The waist of a reception robot glows to show its state. This cover spreads the light of a board on the waist's turning disc.

Datum: centre of the disc's top face; −y is the front, z up.

- Light board: 130 × 40 mm, centred at y −66, LEDs at z 12.
- A rim surrounds it in front, as far back as y 10, with a round opening of radius 131.5 centred at y −16. Its top face is at z 39 and it is 3 mm thick. Fill the opening evenly.
- Behind y 10 the hollow face of the rear cover takes over, from about z 38 up. It follows an ellipse about the same centre, which reaches 137 mm to each side and 133 mm to the back.
- M3 threads in the disc at (±126, 42) and (0, −155), hidden by the neighbouring covers.
- Two upright frame plates pass out at the back, between x ±20 and ±30. They start at y 50 and are up to 32 mm high as far as y 121. Cables run between them.
- The head above is a ball whose lowest point is at z 103.
- Visitors may lean on it. 1,000 a year.

It has to scatter light, stand a leaning hand and show no screws. Opal polycarbonate does the first two, injection moulded with a 2.5 mm wall.

The shape is a shallow cap on an upright skirt. At the rim its radius is 131 mm, which leaves 0.5 mm to the rim. The rear cover stands further off: 2 mm at the back and up to about 6 mm at the sides. The cap rises from z 39 to z 70, 33 mm below the head. That keeps the wall about 39 to 54 mm above the LEDs, so their spots can blend.

The skirt leans by 1° for draft and stands on the disc. Three lugs at its foot, 12 mm wide with 3.4 mm holes, reach out under the rim and the rear cover. The rim hides the front screw. The two rear screws can still be seen through the gap: they are 138.7 mm from the dome's axis, so their 5.7 mm heads begin at 135.9 mm, and the rear cover begins only at 136.3 mm there. The cover's face must come in at the sides from 137 to 133 mm. That leaves 2 mm all along it and covers the heads by almost 3 mm.

At the back a notch 66 mm wide at its top and 34 mm high lets the frame plates and cables out, about 3 mm clear of the plates. It opens downward, so the dome drops straight over them.

The part in CadQuery (millimetres):

```python
"""Waist dome. The disc's top face is at z 636 here, and the origin of x and y is the dome's own axis, which is at y -16 from the brief's datum."""

from math import atan2, degrees, hypot, sqrt
import cadquery as cq

CLEAR = {3: 3.4, 4: 4.5, 5: 5.5, 6: 6.6}
FAR = 700
PLATE = 6
RING_WALL = 2.5
TURNING_Z = 630
WAIST_TOP = TURNING_Z + PLATE
RIM_TOP = 675
DOME_Y, DOME_R, DOME_TOP, DOME_SCREWS = -16, 131, 706, [(-126, 42), (126, 42), (0, -155)]
SPINE_X = 30


def dome_body(inset):
    """About the dome's own axis."""
    r, rim, top = DOME_R - inset, RIM_TOP - inset * 0.75, DOME_TOP - inset
    radius = (r**2 + (top - rim) ** 2) / (2 * (top - rim))
    return (
        cq.Workplane("XZ")
        .moveTo(0, WAIST_TOP - 5)
        .lineTo(r + 0.8, WAIST_TOP - 5)
        .lineTo(r, rim)
        .threePointArc((r / 2, top - radius + sqrt(radius**2 - r**2 / 4)), (0, top))
        .close()
        .revolve(360, (0, 0, 0), (0, 1, 0))
    )


def dome_notch():
    """Passes the two frame plates and the cables."""
    side = SPINE_X + 3
    return (
        cq.Workplane("XZ")
        .polyline([(-side - 2, WAIST_TOP - 1), (side + 2, WAIST_TOP - 1), (side, 670), (-side, 670)])
        .close()
        .extrude(-FAR / 2)
    )


def make_waist_dome():
    """Opal diffuser; its lugs lie under the rim and the rear cover."""
    base = cq.Workplane("XY", origin=(0, 0, WAIST_TOP))
    screws = [(x, y - DOME_Y) for x, y in DOME_SCREWS]

    dome = dome_body(0).intersect(base.box(FAR, FAR, 100, centered=(True, True, False)))
    for x, y in screws:
        lug = (
            base.center(0.95 * x, 0.95 * y)
            .slot2D(0.1 * hypot(x, y) + 12, 12, degrees(atan2(y, x)))
            .extrude(RING_WALL)
        )
        dome = dome.union(lug)

    holes = base.pushPoints(screws).circle(CLEAR[3] / 2).extrude(RING_WALL)
    return dome.cut(dome_body(RING_WALL)).cut(dome_notch()).cut(holes)


result = make_waist_dome()
```
